A thin guard sheet keeps bags away from a row of gripper fingers. It has to stand 12 mm off the bar that carries it, and this small piece keeps that distance at each of four screws.

On one side is the flat face of an aluminium bar with an M6 thread. On the other is a 1.5 mm stainless sheet with a 6.6 mm hole. The M6 screw passes through sheet and spacer, and clamps them with up to 6 kN. A bag pushes on the sheet with 245 N, shared by the four places. Bag dust gets everywhere. Volume is 640 pieces a year.

The clamp force sets the size, since the bag adds only 61 N per place. I take a plain ring, 12 mm outside, with a 6.6 mm bore for the M6 screw and 12 mm long to give the distance.

One end has a 0.5 mm chamfer, so its face is 11 mm across and has 61 mm² of metal. At 6 kN that is 99 MPa, well within 6061-T6. A plastic spacer would creep under this pressure and let the screw go slack.

It is turned on the end of a bar, drilled, parted off and faced. This keeps the two ends parallel, so the sheet is not pulled crooked. Tumbling removes the burrs, and anodising protects the surface. With no step or thread, it can go in either way round.

CAD program (OpenSCAD, mm):

```openscad
// Plate spacer.

$fn = 96;

bore = 6.6;  // clearance for M6
edge = 0.5;  // chamfer round the outside of one end
spacer_d = 12;
spacer_l = 12;

// Half section: (radius, z)
module bush_section(bore, outside, length) {
    r = bore / 2;
    big = outside / 2;
    polygon([
        [r, 0],
        [big, 0],
        [big, length - edge],
        [big - edge, length],
        [r, length]
    ]);
}

rotate_extrude()
    bush_section(bore, spacer_d, spacer_l);
```
